A racing quadcopter carries its battery and an action camera on an upper deck. Design that deck. Datum: craft centre, x forward, y left, in mm; heights from the deck's underside.

- Load: 0.3 kg, or 18 N in hard manoeuvres, held by a strap 20 wide and 2 thick that passes under the deck around x = -6.5.
- Supports: pillars with M3 threads at (-72, ±9.5), (-30, ±15) and (35, 0).
- Two upright camera plates, 3 thick with inner faces 28 apart, each send up a tab from x = 33.5 to 40, 2 high. The deck must hold them sideways and be easy to lower over them. From x = 45.4 forward the plates rise past the deck, which must end behind that.
- Propellers sweep at deck height: radius 64 around (±72.4, ±89.4).
- Every gram counts, and so does price. One per craft, 1,000 craft a year.

Phenolic laminate 2 mm thick, drilled and routed, is light and cheap, and its top ends flush with the camera plates' tabs. The outline runs from x = -76 to 45, about 41 mm wide at the front and narrower at the tail, more than 11 mm clear of the propellers' sweep.

Two slots of 22.5 by 2.5 mm at y = ±15 take the strap. The tab slots have 0.1 mm of play a side, drilled corners so that square tabs seat, and a 0.3 mm lead-in underneath to help the deck down.

A hexagonal window 20.5 mm across flats saves about 1 g; chevrons and tail slots save a little more. The window sets the weakest section: beside it and the strap slots only 10.1 mm of width is left. With all 18 N on the strap line, the front support carries 6.5 N, and 6.5 × 31.5 mm over 6.7 mm³ gives 30 MPa. The sheet bears about 100 MPa.

The model, in build123d:

```python
"""Top plate."""

from math import cos, radians, sin
from build123d import *

M3_CLEAR = 3.2
CORNERS = [(-1, -1), (1, -1), (1, 1), (-1, 1)]  # signs of a slot's four corners
TOP_T = 2.0
CAGE_T = 3.0
STANDOFFS = [(-72, -9.5), (-72, 9.5), (-30, -15), (-30, 15), (35, 0)]
TAB_PLAY = 0.1  # a side, between a tab and its slot
RELIEF_D, RELIEF_IN = 1.5, 0.2  # drilled corners of the tab slots: diameter, and how far inside both edges the centres lie
SLOT_LEAD = 0.3  # lead-in under the top plate's slots
TAIL_X, NOSE_X = -76.0, 45.0
TAIL = [(-70.7, 3.6, 5), (TAIL_X, 6.6, 3), (TAIL_X, 12.8, 3.4)]  # x, y, corner radius
TOP_SIDE = [(-33, 18.3, 60), (-18.7, 18.7, 3), (-16.7, 17.8, 3), (3.7, 17.8, 4), (7.5, 19.5, 6), (NOSE_X, 20.6, 5.5)]
WINDOW_X, WINDOW_AF = 8.3, 20.5
CHEVRONS = [(-19.0, 1), (-10.7, 1), (26.8, -1)]  # x of the point, and the way the legs go
CHEVRON_LEG, CHEVRON_ANGLE, VENT_W = 8.7, 60.0, 2.0
STRAP_X, STRAP_Y, STRAP_L, STRAP_W = -6.5, 15.0, 22.5, 2.5
VENT_X, VENT_PITCH, VENT_ROWS, VENT_L = -57.3, 7.7, 10.0, 4.7
CAGE_GAP = 28.0  # for a full-size camera
TOP_TAB = (33.5, 40.0)


def outline(corners):
    """A face through corners (x, y, radius), each rounded by its radius."""
    with BuildSketch() as shape:
        Polygon(*[corner[:2] for corner in corners], align=None)
        for x, y, radius in corners:
            if radius:
                fillet(shape.vertices().sort_by_distance((x, y, 0))[0], radius)
    return shape.sketch


def both_sides(half):
    """The corners of a left half, from tail to nose, completed by their mirror image."""
    return [(x, -y, radius) for x, y, radius in half] + half[::-1]


def turned(x, y, angle):
    return x * cos(radians(angle)) - y * sin(radians(angle)), x * sin(radians(angle)) + y * cos(radians(angle))


def relief_points(x, y, length, width):
    return [(x + sx * (length / 2 - RELIEF_IN), y + sy * (width / 2 - RELIEF_IN)) for sx, sy in CORNERS]


def tab_slot(x, y, length, width):
    """A slot whose corners are drilled out, so that a square tab seats."""
    with BuildSketch() as slot:
        with Locations((x, y)):
            Rectangle(length, width)
        with Locations(*relief_points(x, y, length, width)):
            Circle(RELIEF_D / 2)
    return slot.sketch


TOP_SLOTS = [(sum(TOP_TAB) / 2, side * (CAGE_GAP + CAGE_T) / 2, TOP_TAB[1] - TOP_TAB[0] + 2 * TAB_PLAY, CAGE_T + 2 * TAB_PLAY) for side in (-1, 1)]

with BuildPart() as plate:
    with BuildSketch():
        add(outline(both_sides(TAIL + TOP_SIDE)))
    extrude(amount=TOP_T)
    with BuildSketch() as window:
        with Locations((WINDOW_X, 0)):
            RegularPolygon(WINDOW_AF / 2, 6, major_radius=False)
        fillet(window.vertices(), 1.5)
    extrude(amount=TOP_T, mode=Mode.SUBTRACT)
    with BuildSketch():
        for x, way in CHEVRONS:
            for side in (-1, 1):
                dx, dy = turned(CHEVRON_LEG, 0, side * CHEVRON_ANGLE)
                SlotCenterPoint((x + way * dx / 2, dy / 2), (x, 0), VENT_W)
        with Locations((STRAP_X, 0)), GridLocations(0, 2 * STRAP_Y, 1, 2):
            SlotOverall(STRAP_L, STRAP_W)
        with Locations((VENT_X, 0)), GridLocations(VENT_PITCH, VENT_ROWS, 3, 2):
            SlotOverall(VENT_L, VENT_W)
    extrude(amount=TOP_T, mode=Mode.SUBTRACT)
    for slot in TOP_SLOTS:
        extrude(tab_slot(*slot), amount=TOP_T, dir=(0, 0, 1), mode=Mode.SUBTRACT)
        with BuildSketch(), Locations(slot[:2]):
            Rectangle(slot[2] + 2 * SLOT_LEAD, slot[3] + 2 * SLOT_LEAD)
        extrude(amount=2 * SLOT_LEAD, taper=45, mode=Mode.SUBTRACT)
    with Locations(*STANDOFFS):
        Hole(M3_CLEAR / 2)

result = plate.part
```
